- Top of a classroom robot. Coloured lights must show through it, and teachers take it off by hand at a pull of about 30 N.
- Datum: centre of the seam, x rearward, z up, mm.
- Shell below: outline 69.5 × 70.5, corners cut back 5, wall 2. Inside it are four catches, x ±19.5, 5 wide, 2.6 high, with tips at y ±31. Their holding faces slope at 55° to the pull and lie 9 below the seam. Posts in its front corners have their rear faces at x −27.7. On each side a finger recess, 31 long and 0.8 deep, runs from the lid 1.8 down into the shell.
- Light board: 48 across, 1.6 thick, lights on top, holes at y ±10 for 2 × 6 tapping screws.
- Plugs of the controller reach up to z −0.6, and their leads arch up to z 6.6.
- Warm air from the electronics must get out.
- A palm presses on the middle with 100 N.
- Yearly need: 3,000.

Unpigmented ABS lets the light through and is tough enough for snap tabs, so skin and tabs are one moulding. The skin is 2 thick and the lid 15 high, with 5 mm chamfers round the top. How far it flexes under a palm has to be tested.

Each of the four tabs is 9 wide and 1.5 thick, with a window that drops over a catch. It bends 0.6 over about 19 of free length, a strain of 1.5 × 1.5 × 0.6/19² = 0.4 %, which ABS takes again and again. The window's lower edge is ramped to match the catch, so that a pull frees it. How hard a pull depends on friction. With its draft a tab is 1.9 thick at the root and bends like an even 1.8, which takes 3 × 2,300 × (9 × 1.8³/12) × 0.6/19³ = 2.6 N. On faces at 55° the four tabs then let go at about 30 N with a friction of 0.3, but at about 70 N with 0.5, and from 0.7 on they lock. Snap-fit handbooks put ABS on ABS at about 0.6 to 0.8, so as drawn the lid misses the 30 N. The faces on both catches and windows must go to 35°, whose tangent is 0.7: the pull is then 4 × 2.6 × (0.6 + 0.7)/(1 − 0.6 × 0.7) = 23 N with a friction of 0.6, and 35 N with 0.8. It has to be measured on the first mouldings.

Six ribs reach 2.5 past the seam and locate the lid in the shell as it closes. Two posts hold the light board 4.4 under the skin, and four ribs centre it. Ten slots in the rear chamfer let the warm air out.

CAD program (CadQuery, mm):

```python
"""Lid. Lies on its top, turned over about x: z = 0 is its top face, and the seam is at z = 15. Below the lid comes the middle shell, and below that the base."""

import math
import cadquery as cq

SIDES = (-1, 1)  # left, right
FIT = 0.2  # a side, at the guide ribs, the tabs' windows and the light board
SNUG = 0.1  # small margin
DRAFT, SLIGHT_DRAFT = 1, 0.5  # degrees; the polished shells, the ribs and the bores take the slight one
LEAN = math.tan(math.radians(SLIGHT_DRAFT))
WALL, RIB_T, INSIDE_R = 2, 1.2, 1
BODY_L, BODY_W = 69, 70  # outline at the middle shell's lower seam; FLARE widens it up to the lid's
CORNER = 5  # the upright corners are cut back so far
EDGE = 5  # chamfer round the lid's top and the base's bottom
FACET = 9.5  # height of the facet where three chamfers meet
MIDDLE_H = 30.6
LID_H = 15
FLARE = MIDDLE_H * LEAN  # a side, from the lower seam to the upper
INNER_Y = BODY_W / 2 - WALL
RECESS_L, RECESS_TOP_L, RECESS_DEPTH = 31, 25, 0.8  # finger recess across each side seam
RECESS_BELOW, RECESS_ABOVE = 1.8, 6
RECESS_SLOPE = 40  # degrees
TAB_X, TAB_Y, TAB_W, TAB_T, TAB_BAR = 19.5, 31.6, 9, 1.5, 2.6  # the lid's four snap tabs, each with a bar under its window
CATCH = 0.6
CATCH_W = 5
CATCH_H = 2.6
CATCH_BELOW = 9
CATCH_SLOPE = 1 / math.tan(math.radians(55))  # the catches' holding face is a ramp, 55 degrees from the pull; it must become 35 for the lid to come off by hand
GUIDE_X, GUIDE_Y, GUIDE_DEPTH, GUIDE_PAST = 26.8, 23, 2.6, 2.5  # six ribs lead the lid into the middle shell
VENTS, VENT_W, VENT_PITCH = 10, 2.2, 4.2  # slots in the lid's rear chamfer, where the warm air leaves
LID_VENT_L = 2.6
LID_VENT_X = 31.3
PILOT_D = 1.6
BOSS_D = 4.4
PILOT_DEPTH = 5.2
BOARD_T = 1.6
LIGHT_D = 48
LIGHT_HOLES = 20
LIGHT_POST = 4.4


def both_sides(half):
    """A closed outline from its points at +y."""
    return [*half, *[(x, -y) for x, y in reversed(half)]]


def trim(body, origin, normal, offset=0):
    """Keeps what lies on the normal's side of a plane."""
    room = cq.Workplane(cq.Plane(origin, normal=normal)).workplane(offset=offset).rect(400, 400).extrude(200)
    return body.intersect(room)


def stud(d, height, angle=DRAFT):
    """A round boss or core pin on z = 0, with draft, d across at its top."""
    return cq.Workplane(obj=cq.Solid.makeCone(d / 2 + height * math.tan(math.radians(angle)), d / 2, height))


def ribs(places, length, width, height):
    """Ribs or posts standing on the workplane's points, with draft, true to size at their top."""
    spread = 2 * height * LEAN
    return places.rect(length + spread, width + spread).extrude(height, taper=SLIGHT_DRAFT)


def pilot(depth):
    """The drafted hole for a tapping screw; its mouth lies on z = 0, with the hole below."""
    return cq.Workplane(obj=cq.Solid.makeCone(PILOT_D / 2 - depth * LEAN, PILOT_D / 2, depth, cq.Vector(0, 0, -depth)))


def plan(inset):
    """The shells' eight-sided outline, moved in by inset."""
    x, y, cut = BODY_L / 2 - inset, BODY_W / 2 - inset, CORNER - inset * (2 - math.sqrt(2))
    return both_sides([(x, y - cut), (x - cut, y), (cut - x, y), (-x, y - cut)])


def cup(height, inset, flare=0):
    """The chamfered form of base and lid, closed toward z = 0."""
    form = (
        cq.Workplane("XY", origin=(0, 0, height))
        .polyline(plan(inset - flare))
        .close()
        .extrude(inset - height, taper=SLIGHT_DRAFT)
    )
    for s in SIDES:
        form = trim(form, (s * (BODY_L / 2 - EDGE), 0, 0), (-s, 0, 1), inset)
        form = trim(form, (0, s * (BODY_W / 2 - EDGE), 0), (0, -s, 1), inset)
        for sy in SIDES:
            corner = (s * (BODY_L / 2 - EDGE - CORNER), sy * (BODY_W / 2 - EDGE), 0)
            form = trim(form, corner, (-s, -sy, 2 * EDGE / FACET), inset)
    return form


def hollow(height, flare=0):
    """The room inside base or lid, with round corners"""
    return cup(height, WALL, flare).edges("not >Z").fillet(INSIDE_R)


def finger_recesses(seam, flare=0, way=1):
    """The shallow recess across a seam, on both sides; way is -1 in a shell that lies upside down."""
    half = [(RECESS_L / 2, -RECESS_BELOW), (RECESS_L / 2, 1), (RECESS_TOP_L / 2, RECESS_ABOVE)]
    outline = [(way * x, way * z) for x, z in half + [(-x, z) for x, z in reversed(half)]]
    return (
        cq.Workplane(cq.Plane((0, -BODY_W / 2 - flare, seam), (1, 0, 0), (0, -1, -LEAN)))
        .workplane(offset=SNUG)
        .polyline(outline)
        .close()
        .offset2D(SNUG * math.tan(math.radians(RECESS_SLOPE)), "intersection")
        .extrude(-RECESS_DEPTH - SNUG, taper=RECESS_SLOPE)
        .mirror("XZ", union=True)
    )


def tab_window(reach):
    """In a tab at +y and out to y = reach; a window's ramp lies under its catch"""
    back, ramp = TAB_Y - TAB_T - FIT, LID_H + CATCH_BELOW + FIT
    knee, top, foot = TAB_Y - CATCH - FIT, ramp - CATCH_H - 2 * FIT, ramp + FIT * CATCH_SLOPE
    knee_z = ramp - (CATCH + FIT) * CATCH_SLOPE
    return (
        cq.Workplane("YZ")
        .polyline([(back, top), (reach, top), (reach, foot), (TAB_Y + FIT, foot), (knee, knee_z), (back, knee_z)])
        .close()
        .extrude(CATCH_W / 2 + 2 * FIT, both=True)
    )


tip, guide = LID_H + CATCH_BELOW + TAB_BAR, LID_H + GUIDE_PAST
side, rear = INNER_Y + FLARE, BODY_L / 2 - WALL + FLARE

tab = ribs(cq.Workplane("XY").pushPoints([(0, TAB_Y - TAB_T / 2 - TAB_BAR * LEAN)]), TAB_W, TAB_T, tip)
tab = trim(tab, (0, TAB_Y - CATCH - SNUG, tip), (0, -1, -0.6))  # leads it over the catch
tab = trim(tab, (0, BODY_W / 2 - EDGE, 0), (0, -1, 1), WALL / 2)
tab = tab.cut(tab_window(INNER_Y))
tabs = tab.translate((-TAB_X, 0, 0)).union(tab.translate((TAB_X, 0, 0))).mirror("XZ", union=True)

# the room inside the lid's skin, and the mouth of the middle shell
bounds = cup(LID_H, WALL / 2, FLARE).union(
    cq.Workplane("XY", origin=(0, 0, LID_H)).polyline(plan(WALL + FIT - FLARE)).close().extrude(GUIDE_PAST, taper=12)
)
guides = (
    ribs(cq.Workplane("XY").rarray(2 * GUIDE_X, 2 * side, 2, 2), RIB_T, 2 * GUIDE_DEPTH, guide)
    .union(ribs(cq.Workplane("XY").pushPoints([(rear, s * GUIDE_Y) for s in SIDES]), 2 * GUIDE_DEPTH, RIB_T, guide))
    .intersect(bounds)
)

vents = (
    cq.Workplane("XY", origin=(LID_VENT_X, 0, 0))
    .rarray(1, VENT_PITCH, 1, VENTS)
    .rect(LID_VENT_L, VENT_W)
    .extrude(EDGE + WALL)
    .edges("|Z")
    .fillet(0.5)
)

lid = (
    cup(LID_H, 0, FLARE)
    .cut(hollow(LID_H, FLARE))
    .cut(finger_recesses(LID_H, FLARE, -1))
    .cut(vents)
    .union(guides)
    .union(tabs)
)
for s in SIDES:
    y = s * LIGHT_HOLES / 2
    lid = lid.union(stud(BOSS_D, LIGHT_POST).translate((0, y, WALL)))
    lid = lid.cut(pilot(PILOT_DEPTH).translate((0, y, WALL + LIGHT_POST)))

# they centre the light board
light_ribs = ribs(
    cq.Workplane("XY", origin=(0, 0, WALL)).polarArray(LIGHT_D / 2 + FIT + GUIDE_DEPTH / 2, 45, 360, 4),
    GUIDE_DEPTH,
    RIB_T,
    LIGHT_POST + BOARD_T,
)
result = lid.union(light_ribs)
```
